A robot arm stands on a sloping pad, on a welded steel box. You are designing the box's outer wall, the one a fitter works through.

Datum: the wall's lower rear corner, x forward, z up. The box's floor meets it from x = 0 to 303. The nose plate runs from there to (338, 42). The pad's underside, sloped 40 degrees, runs from (338, 42) back to (172, 181), and the roof from there to x = 0. All these are welded to the wall. At x = 0 its inner edge meets the box's rear wall.

The arm's plugs hang under the pad's middle, near (267, 125) and about 100 mm inside. With the arm in place, a hand holding a 45 mm plug must get to them from outside. In use the way in is closed.

The arm and its load weigh 60 kg, and the foot tips with up to 0.9 kN m when it brakes. One wall stands on the left and one on the right of each robot: 20 a year.

The neighbours fix the outline; what is left to settle is the way in. I give it 150 x 100 mm, with 25 mm corners that are easy on the wrist. The laser leaves its edges sharp, and they could cut the hand: on both faces they are rounded to 1 mm before painting. Its middle is at (132, 79), behind the plugs, where the wall has its full height. The hand then reaches forward and inward. Further forward, the sloping edge would cut into the opening. As placed, 28 mm remains at the narrowest point under the slope, of which a thread for the cover takes 5, and 29 mm below.

The wall is laser cut from 8 mm S235, which welds well to the thicker pad. Four M5 threads, 158 x 108 mm apart round the opening, take a cover. They are tapped before welding, while the plate still lies flat. The upper front one lies only 9 mm from the pad's seam, and the cover's corner 1.3 mm. So after welding, a tap is run through that thread again, and any bead on the outside is ground flush there.

The threads go right through, and the piece is flat. So one shape serves left and right, with either face outward. It is painted with the finished box.

The model, in FreeCAD:

```python
"""Side wall, drawn lying flat: x runs forward from the pad's middle, y is the height over the room's floor, and z the thickness.
The brief's datum, the lower rear corner, is at x = -267, y = 1118."""

import math
import FreeCAD as App
import Part
from FreeCAD import Vector

PAD_Y = -135
PAD_Z = 1243
PAD_TURN = 45
PAD_TILT = 40
COLUMN_TOP = 1083
CAP_T = 15
SADDLE_Z = COLUMN_TOP + CAP_T
SADDLE_T = 20
SADDLE_WALL = 8
SADDLE_REAR = 130
DECK_Z = SADDLE_Z + SADDLE_T
PAD_HALF = 108
PAD_T = 18
HAND_HOLE, HAND_HOLE_AT = (150, 100, 25), (-135, 1197)  # in each side wall, to reach the arm's plugs with the arm bolted on
HAND_HOLE_EDGE = 1  # rounds the hole's edges on both faces, so that they don't cut the hand
pad = App.Placement(Vector(0, 0, PAD_Z), App.Rotation(Vector(0, 1, 0), PAD_TILT))
PAD_NOSE, PAD_RIDGE = (pad.multVec(Vector(x, 0, -PAD_T)) for x in (PAD_HALF, -PAD_HALF))
NOSE_PLATE_H = (PAD_NOSE.z - DECK_Z) / math.cos(math.radians(PAD_TILT))
TOE = PAD_NOSE.x - NOSE_PLATE_H * math.sin(math.radians(PAD_TILT))
HEEL = PAD_HALF - (SADDLE_REAR - PAD_Y) / math.cos(math.radians(PAD_TURN))
HAND_SCREW_D = 5
HAND_SCREWS = [(x, y) for x in (-79, 79) for y in (-54, 54)]  # from the hand hole's middle

outline = [
    (HEEL, DECK_Z),
    (TOE, DECK_Z),
    (PAD_NOSE.x, PAD_NOSE.z),
    (PAD_RIDGE.x, PAD_RIDGE.z),
    (HEEL, PAD_RIDGE.z),
]
profile = Part.makePolygon([Vector(x, y, 0) for x, y in outline + outline[:1]])
wall = Part.Face(profile).extrude(Vector(0, 0, SADDLE_WALL))

# Hand hole
length, height, r = HAND_HOLE
mid_x, mid_y = HAND_HOLE_AT
opening = Part.makeBox(length, height, SADDLE_WALL, Vector(mid_x - length / 2, mid_y - height / 2, 0))
corners = [e for e in opening.Edges if abs(e.CenterOfMass.z - SADDLE_WALL / 2) < 0.01]
wall = wall.cut(opening.makeFillet(r, corners))

rims = [
    e
    for e in wall.Edges
    if abs(e.CenterOfMass.z - SADDLE_WALL / 2) > SADDLE_WALL / 2 - 0.01
    and abs(e.CenterOfMass.x - mid_x) < length / 2 + 0.01
    and abs(e.CenterOfMass.y - mid_y) < height / 2 + 0.01
]
wall = wall.makeFillet(HAND_HOLE_EDGE, rims)

# Tapped holes for the hand hole's cover
holes = [Part.makeCylinder(HAND_SCREW_D / 2, SADDLE_WALL, Vector(mid_x + x, mid_y + y, 0)) for x, y in HAND_SCREWS]
wall = wall.cut(holes)

result = wall
Part.show(result)
```
